The needle meter of our signal finder needs a body that holds movement, dial and lens together and is itself clamped between circuit board and housing. 300,000 a year.

Datum: the pivot axis and the board's front face, z forward, y towards the scale.

- Movement: can 16 diameter, z -9.3 to 1.7, glued in; two tags behind it at y ±4, 2 wide along y. The board has a 19.2 hole for it.
- Dial: 1 thick, its back at z 2.2, held down by a lip on the lens. Lens flange: underside at z 4.4.
- Needle: 29 long, swinging 40 degrees to one side and 43 to the other; tail radius 8.4.
- Lamps: six behind 2 mm board holes, pitch 7.5, y 23.7. They should light the dial evenly.
- Room: y up to 33 and x ±37; below y 5 only x ±17.

A thumb on the lens brings 100 N. The board may reach 71 °C for minutes.

White HIPS is the choice because the case is also the lamps' reflector; its floor and walls scatter light onto the dial. It bears 65 °C for long and gives way at about 78, so 71 °C for minutes is a risk that I accept and would test.

The outline follows the needle: a 66 x 23.5 mm tray for the scale, and a lobe of 12 mm radius round the pivot for the tail. Walls and floor are 1 mm. A 0.9 mm ledge carries the dial at z 2.2, and the rim at 4.4 takes the lens, so a thumb's push goes down the walls to the board.

The movement sits in a cup with a 16.2 mm bore, closed by a 1 mm floor with a slot for the tags. Outside the cup is at most 18.4 mm, which clears the board's hole. Six 4 mm windows in the floor let the lamps through. The mould parts at the rim, with 1 degree of draft on the tray.

The part in FreeCAD (millimetres):

```python
"""Meter case."""

import math

import FreeCAD as App
import Part
from FreeCAD import Vector

HEIGHT = 30
RIM_Z = 1.5  # the housing's rear rim stands this far off the bench
FACE_Z = RIM_Z + HEIGHT
DRAFT = 1
FACE_WALL = 1.8
ROOT_R = 0.4
UNDER_Z = FACE_Z - FACE_WALL
BOARD_T = 1.6
BOARD_Z = RIM_Z + 21
BOARD_TOP = BOARD_Z + BOARD_T
LAMP_COUNT = 6
LAMP_PITCH = 7.5
LAMP_Y = 12.2
LAMP_WINDOW = 4
LAMPS = [(LAMP_PITCH * (k - (LAMP_COUNT - 1) / 2), LAMP_Y) for k in range(LAMP_COUNT)]
PIVOT = (0, -11.5)  # where the ticks' lines meet
POINTER_T, POINTER_GAP = 0.2, 0.5
METER_W, METER_D, METER_Y, METER_R, LOBE_R = 66, 23.5, 20.5, 3, 12  # the pointer's tip passes 1 inside the lens's lip
METER_WALL = 1
LEDGE = 0.9
LENS_T = 1.2
DIAL_T = 1
MOVEMENT_D = 16
MOVEMENT_L = 11
TAG_Y = 4
CASE_Z, LENS_Z = BOARD_TOP, UNDER_Z - LENS_T  # the board holds the meter against the shell
POINTER_Z = LENS_Z - POINTER_GAP - POINTER_T
DIAL_Z = POINTER_Z - POINTER_GAP - DIAL_T
MOVEMENT_Z = DIAL_Z - POINTER_GAP - MOVEMENT_L


def meter_outline(z, inset):
    x = METER_W / 2 - inset
    low, high = METER_Y - METER_D / 2 + inset, METER_Y + METER_D / 2 - inset
    r, lobe, neck = METER_R - inset, LOBE_R - inset, 2 + inset
    k = 1 - math.sqrt(0.5)  # a quarter arc's middle lies k radii in from both its tangents
    arcs = [
        ((-lobe, 0), (0, -lobe), (lobe, 0)),
        ((lobe, low - neck), (lobe + k * neck, low - k * neck), (lobe + neck, low)),
        ((x - r, low), (x - k * r, low + k * r), (x, low + r)),
        ((x, high - r), (x - k * r, high - k * r), (x - r, high)),
        ((r - x, high), (k * r - x, high - k * r), (-x, high - r)),
        ((-x, low + r), (k * r - x, low + k * r), (r - x, low)),
        ((-lobe - neck, low), (-lobe - k * neck, low - k * neck), (-lobe, low - neck)),
    ]
    arcs = [[Vector(px, py, z) for px, py in arc] for arc in arcs]
    edges = []
    for arc, following in zip(arcs, arcs[1:] + arcs[:1]):
        edges.append(Part.Arc(*arc).toShape())
        edges.append(Part.LineSegment(arc[2], following[0]).toShape())
    return Part.Wire(edges)


def meter_block(top, floor, inset):
    """The outline at top, narrowing by the draft down to floor."""
    narrowing = (top - floor) * math.tan(math.radians(DRAFT))
    return Part.makeLoft([meter_outline(top, inset), meter_outline(floor, inset + narrowing)], True, True)


cup_z, cup_r = MOVEMENT_Z - CASE_Z, MOVEMENT_D / 2 + 0.1
cup_h = METER_WALL - cup_z

case = meter_block(LENS_Z - CASE_Z, 0, 0)
for inset, top, floor in ((METER_WALL, LENS_Z, DIAL_Z), (METER_WALL + LEDGE, DIAL_Z, CASE_Z + METER_WALL)):
    case = case.cut(meter_block(top - CASE_Z, floor - CASE_Z, inset))
floor_edges = [e for e in case.Edges if all(abs(v.Z - METER_WALL) < 1e-4 for v in e.Vertexes)]
case = case.makeFillet(ROOT_R, floor_edges)

# cup for the movement
case = case.fuse(Part.makeCone(cup_r + METER_WALL, cup_r + METER_WALL + 0.1, cup_h, Vector(0, 0, -cup_h)))
case = case.cut(Part.makeCone(cup_r, cup_r + 0.1, cup_h, Vector(0, 0, cup_z)))
tag_slot = 2 * TAG_Y + 3
case = case.cut(Part.makeBox(3, tag_slot, METER_WALL, Vector(-1.5, -tag_slot / 2, cup_z - METER_WALL)))

# the white floor round them spreads the lamps' light
for x, y in LAMPS:
    case = case.cut(Part.makeCylinder(LAMP_WINDOW / 2, METER_WALL, Vector(x, y - PIVOT[1], 0)))

result = case.removeSplitter()
Part.show(result)
```
